We need an arm that holds a control antenna clear of a quadcopter's battery and folds down for packing. Measure from the pivot, in the middle of a fork 8.4 mm wide; an M3 screw runs through it.

The antenna is a straight rod parallel to the mast, 28.3 mm to its left. From 109 to 148 mm above the pivot it has a sleeve 6.4 mm across, and you hold it there by glue and by 15 mm tape. A receiver, 8 x 4 x 22 mm, is taped to the mast's back, centred 97 mm up.

The fork's stops meet a flat 5 mm behind the pivot's axis: 9 to 24 mm above the pivot when raised, and 9 to 11 mm below it when folded. Folded forward, back uppermost, everything must stay under propeller blades that pass 13 mm above the pivot. A washer squeezes the fork on the mast for friction. Expect wind and handling; 20,000 a year.

The mast is a bar 8 wide and 10 thick, so its back is the flat that the stops need. Folded, bar and receiver rise about 9 mm above the pivot, under the blades' 13.

It is moulded in PA6-GF30 for stiffness. Solid, a bar this thick would sink and warp, so it is cored from behind to 2.2 mm walls. A groove in the outer face, 3 mm wide and 1 mm deep, leaves 1.3 mm behind it from 24 to 80 mm up. Five ribs of 1.6 mm tie the two sides together.

At the pivot a round land, 9 mm across, stands 0.2 mm proud on each side. It fills the fork, so the washer's force goes through the lands and gives steady friction. The heel runs 13 mm below the pivot, past the whole 2 mm of the folded stop.

From 120 mm up the bar cranks out to a head with a rounded bed for the antenna's sleeve. A prong, 4 x 7 mm, hangs from the head beside the rod and gives the tape something to go round.

The model, in build123d:

```python
"""Antenna mast. z runs up the mast from its pivot, the x axis; x runs to the left, y to the back. The fork's middle is at x = 43.2."""

import math
from build123d import *

DRAFT = 1
TAPE_W = 15
ROOT_R = 0.8
POCKET_R = 1.5
FORK_PLAY = 0.2
FRICTION_D = 9  # a round land on each side of the mast fills the fork's play, so that the pivot's washer squeezes the fork on the mast
MAST_X = 39.2
MAST_W = 8
MAST_T = 10
PIVOT_HOLE = 3.4
MAST_HEEL, MAST_ELBOW, MAST_HEAD = 13, 120, (128, 141)  # along the mast from the pivot
MAST_CRANK = (5.5, 9.5)  # how far its outer and inner face step out between elbow and head
MAST_GROOVE = (24, 80, 3, 1)  # in its outer face: from, to, width, depth
MAST_WALL, MAST_RIB, MAST_RIBS = 2.2, 1.6, (20, 45, 70, 95, 116)  # it is cored from behind
PRONG_T, PRONG_W = 4, 7  # it hangs from the head, and the dipole is taped to it
DIPOLE_X = 71.5
DIPOLE_BED = 1.5
DIPOLE_SLEEVE = ((4.4, -37, 28), (6.4, -28, 11))  # diameter, from, to, along the antenna from its middle, 137 mm above the pivot


def outline(corners):
    """A polygon whose corners (x, y, radius) are rounded."""
    with BuildSketch() as sketch:
        Polygon(*[corner[:2] for corner in corners], align=None)
        for radius in sorted({r for _, _, r in corners if r}):
            fillet([v for v in sketch.vertices() if any(r == radius and math.hypot(v.X - x, v.Y - y) < 1e-6 for x, y, r in corners)], radius)
    return sketch.sketch


def oblong(x0, y0, x1, y1, radius=0):
    return [(x0, y0, radius), (x1, y0, radius), (x1, y1, radius), (x0, y1, radius)]


def pocket(sketch, depth, direction, angle=DRAFT, radius=ROOT_R):
    """The room of a cored pocket, with its draft and a rounded floor."""
    with BuildPart() as room:
        extrude(sketch, depth, dir=direction)
        mouth, *walls, _ = room.faces().sort_by(Axis((0, 0, 0), direction))
        draft(walls, Plane(mouth.center(), z_dir=direction), angle)
        fillet(room.faces().sort_by(Axis((0, 0, 0), direction))[-1].edges(), radius)
    return room.part


MAST_BACK = Plane.XZ.offset(-MAST_T / 2)


def mast_cores():
    """Pockets between the ribs of the bar, in the heel and in the head."""
    x0, x1, (low, high), wall, boss = MAST_X + MAST_WALL, MAST_X + MAST_W - MAST_WALL, MAST_HEAD, MAST_WALL, PIVOT_HOLE / 2 + MAST_WALL
    starts, ends = [boss, *(z + MAST_RIB / 2 for z in MAST_RIBS)], [z - MAST_RIB / 2 for z in MAST_RIBS]
    tip = DIPOLE_X - DIPOLE_SLEEVE[1][0] / 2 - wall
    (under, over), r = MAST_CRANK, POCKET_R
    head = [(x0, starts[-1], r), (x1, starts[-1], r), (x1, MAST_ELBOW - 1, r), (x1 + under + 1, low + wall, 2 * r), (tip, low + wall, r), (tip, high - wall, r), (x0 + over - 1, high - wall, r), (x0, MAST_ELBOW, r)]
    shapes = [oblong(x0, start, x1, end, r) for start, end in ((wall - MAST_HEEL, -boss), *zip(starts, ends))] + [head]
    return [pocket(MAST_BACK * outline(shape), MAST_T - wall, (0, -1, 0)) for shape in shapes]


x, w, (low, high), seat = MAST_X, MAST_W, MAST_HEAD, DIPOLE_X - DIPOLE_BED
start, end, width, depth = MAST_GROOVE
edge = [(x, -MAST_HEEL, 3), (x + w, -MAST_HEEL, 3), (x + w, MAST_ELBOW - 2, 2), (x + w + MAST_CRANK[0], low, 2), (seat, low, 0), (seat, high, 0), (x + MAST_CRANK[1], high, 1), (x, MAST_ELBOW, 1)]
with BuildPart() as mast:
    extrude(MAST_BACK * outline(edge), MAST_T, dir=(0, -1, 0), taper=DRAFT)
    extrude(Plane.XZ.offset(-PRONG_W / 2) * outline(oblong(seat - PRONG_T, low - TAPE_W - 2, seat - 0.1, low + 1)), PRONG_W, dir=(0, -1, 0), taper=DRAFT)
    add(mast_cores(), mode=Mode.SUBTRACT)
    with BuildSketch(Plane.YZ.offset(x + w)):
        with Locations((0, (start + end) / 2)):
            SlotOverall(end - start, width, rotation=90)
    extrude(amount=-depth, mode=Mode.SUBTRACT)
    for face, direction in ((x - FORK_PLAY, 1), (x + w + FORK_PLAY, -1)):
        with BuildSketch(Plane.YZ.offset(face)):
            Circle(FRICTION_D / 2)
        extrude(amount=direction * MAST_WALL / 2)
    with Locations(Plane.YZ.offset(x + w / 2)):
        Hole(PIVOT_HOLE / 2)
    with Locations((DIPOLE_X, 0)):
        Hole(DIPOLE_SLEEVE[1][0] / 2 + 0.05)

result = mast.part
```
